Join a camera housing to the end of its tilt shaft, from inside the housing.

Datum is the housing wall's outer face, on the shaft's axis. The wall is 3 mm thick and has a 24 mm hole and four countersunk holes for M4 on a 35 circle, at 45°. Inside, the wall is flat for only 16.9 mm below the axis and 20.9 above; ribs follow. Fore and aft there is plenty of room, and the piece goes in through the housing's open rear.

The shaft end is 17.97 in diameter and reaches 13 mm in. On its rear side it has a flat, 6 wide and 1 deep, centred 8 mm in. The shaft is hollow; leave its mouth open for cables.

A housing weighs about 1 kg. If it is blocked, the drive can twist the joint with 8.7 N m for a moment. The camera must come off again for service. 200 a year.

A flange inside the wall with a short pilot through it does the job. Pilot and bore are turned in one chucking from 6061, so the housing sits true to the shaft.

The pilot is 23.9 in diameter and 3 long, the wall's thickness. The flange behind it is 44 in diameter and 10 thick, which gives the M4 screws full threads. A full circle would foul the ribs, so two flats bring it down to 33 high, or 16.5 either side of the axis. Each thread still has 2 mm of metal to the flat.

An M5 set screw bears on the shaft's flat, at the middle of the flange. It points to the rear, where a key reaches it through the open housing. Tightened to about 3 kN, it holds 3000 x 0.15 x 0.017 = 7.7 N m by friction alone, and the flat resists the rest. The 18 mm bore goes right through, so the shaft's mouth stays open.

CAD program (CadQuery, mm):

```python
"""Camera hub."""

import cadquery as cq

LEAD_IN = 0.5
TILT_END_D = 18
CAMERA_WALL = 3
CAMERA_HUB_D, CAMERA_HUB_FLATS, CAMERA_HUB_T, CAMERA_HUB_PILOT, CAMERA_HUB_PCD = 44, 33, 10, 24, 35

CAMERA_SET_AT = CAMERA_WALL + CAMERA_HUB_T / 2

# Flange with two flats
flange = (
    cq.Workplane("XY", origin=(0, 0, CAMERA_WALL))
    .circle(CAMERA_HUB_D / 2)
    .extrude(CAMERA_HUB_T)
    .edges("%CIRCLE")
    .chamfer(LEAD_IN)
    .intersect(
        cq.Workplane("XY").box(
            2 * CAMERA_HUB_D, CAMERA_HUB_FLATS, CAMERA_WALL + CAMERA_HUB_T, centered=(True, True, False)
        )
    )
)

# Pilot that sits in the camera wall
pilot = (
    cq.Workplane("XY")
    .circle((CAMERA_HUB_PILOT - 0.1) / 2)
    .extrude(CAMERA_WALL)
    .faces("<Z")
    .edges()
    .chamfer(0.3)
)

# Bore for the tilt shaft, with a lead-in at both ends
hub = (
    flange.union(pilot)
    .cut(cq.Workplane("XY").circle(TILT_END_D / 2).extrude(CAMERA_WALL + CAMERA_HUB_T))
    .edges(cq.selectors.RadiusNthSelector(0))
    .chamfer(LEAD_IN)
)

# M4 screw holes
screws = (
    cq.Workplane("XY", origin=(0, 0, CAMERA_WALL))
    .polarArray(CAMERA_HUB_PCD / 2, 45, 360, 4)
    .circle(4 / 2)
    .extrude(CAMERA_HUB_T)
)

# M5 set screw hole, from the side into the bore
set_screw = (
    cq.Workplane("YZ", origin=(-CAMERA_HUB_D / 2, 0, CAMERA_SET_AT))
    .circle(5 / 2)
    .extrude(CAMERA_HUB_D / 2 - 5)
)

result = hub.cut(screws).cut(set_screw)
```
